A side lamp of a sewer crawler has to be held out from the camera carrier, with its wires sealed inside. Take the wire port in the carrier's flat, upright side wall as the datum. M3 threads lie 20.5 above and below it. The lamp's axis runs fore and aft, 37 out from the wall at port height, and its flat back sits 5 ahead of the port.

The lamp is 35 across. It has a central M4 thread that takes 4.8 mm of screw, and a 6 mm wire hole 9 off its axis toward the wall. Two leads of 0.9 mm pass through. A lift link swings past behind the lamp: beyond 5 mm aft of the port, keep within 8 mm of its height and 17 mm aft. Knocks reach 90 N at the lamp in any direction, and it works under water. One design must serve left and right: 400 a year.

To serve both sides, the arm is symmetrical about its horizontal plane, so it only needs turning over. I mill it from 6061: a 35 mm disc for the lamp, a bar 12 high and 10 deep, and a foot 49 high that spreads the two M3 screws.

A fore-and-aft knock is worst for the screws, as the foot is only 10 deep: 90 x 37 / 5 = 666 N, or 333 N each. The same knock, 90 N at 31.5 mm, puts about 14 MPa in the bar.

The wires run inside. A 3.5 mm bore from the foot meets a 6 mm hole behind the lamp, so no lead hangs outside to snag. O-ring seats surround the wire port, the lamp's rim and the screw. A 13 mm boss behind the disc gives the M4 x 20 screw a sunk seat 15.2 from the lamp.

The part in FreeCAD (millimetres):

```python
"""Lamp arm. The origin is the lamp's seat; the foot lies toward -x."""

import FreeCAD as App
import Part
from FreeCAD import Vector

RIGHT = Vector(-1, 0, 0)
AFT = Vector(0, 1, 0)
FORE = Vector(0, -1, 0)
CLEARANCE = {2: 2.4, 2.5: 2.9, 3: 3.4, 4: 4.5, 5: 5.5, 6: 6.6}
COUNTERBORE = {2: 4.4, 2.5: 5, 3: 6.2, 4: 7.6, 5: 9.2}
GROOVE = {1: (1.3, 0.75), 1.5: (2.0, 1.15), 2: (2.6, 1.55)}  # O-ring cord: width and depth of its groove
BOX_HALF = 36
LAMP_WIRE_R = 9
LAMP_WIRE_D = 6
SMALL_RING = 4
WIRE_RING = 6.5
SIDE_LAMP = (73, 32)
SIDE_LAMP_R = 17.5
ARM_T = 10
ARM_SCREWS_Z = (-20.5, 20.5)


def drill(part, points, way, d, depth):
    """Holes into the face that looks along way."""
    return part.cut([Part.makeCylinder(d / 2, depth, Vector(*p), way * -1) for p in points])


def bolt_holes(part, points, way, m, depth, counterbore=0):
    part = drill(part, points, way, CLEARANCE[m], depth)
    if counterbore:
        part = drill(part, points, way, COUNTERBORE[m], counterbore)
    return part


def seal_groove(part, d, cord):
    width, depth = GROOVE[cord]
    outer = Part.makeCylinder((d + width) / 2, depth, Vector(0, 0, 0), AFT)
    inner = Part.makeCylinder((d - width) / 2, depth, Vector(0, 0, 0), AFT)
    return part.cut(outer.cut(inner))


reach = SIDE_LAMP[0] - BOX_HALF
head = Part.makeCylinder(SIDE_LAMP_R, ARM_T, Vector(0, 0, 0), AFT)
arm = Part.makeBox(reach, ARM_T, 12, Vector(-reach, 0, -6))
foot = Part.makeBox(5.5, ARM_T, 49, Vector(-reach, 0, -24.5))
p = head.multiFuse([arm, foot]).removeSplitter()

# The corners where the arm meets the head and the foot
corners = [e for e in p.Edges
           if abs(abs(e.CenterOfMass.z) - 6) < 0.01 and abs(e.CenterOfMass.y - ARM_T / 2) < 0.01]
p = p.makeFillet(3.3, corners)

p = p.fuse(Part.makeCylinder(13 / 2, 10, Vector(0, ARM_T, 0), AFT)).removeSplitter()
p = bolt_holes(p, [(0, ARM_T + 10, 0)], AFT, 4, ARM_T + 10, 4.8)
p = drill(p, [(-LAMP_WIRE_R, 0, 0)], FORE, LAMP_WIRE_D, 7)
p = drill(p, [(-reach, ARM_T / 2, 0)], RIGHT, 3.5, reach - LAMP_WIRE_R + 0.5)
p = bolt_holes(p, [(-reach, ARM_T / 2, z) for z in ARM_SCREWS_Z], RIGHT, 3, 5.5)
p = seal_groove(p, 28, 1.5)
p = drill(p, [(0, 0, 0)], FORE, SMALL_RING + 3.8, GROOVE[1.5][1])  # O-rings round the screw and round the wires
p = drill(p, [(-reach, ARM_T / 2, 0)], RIGHT, WIRE_RING + 2.1, GROOVE[1][1])

result = p.removeSplitter()
Part.show(result)
```
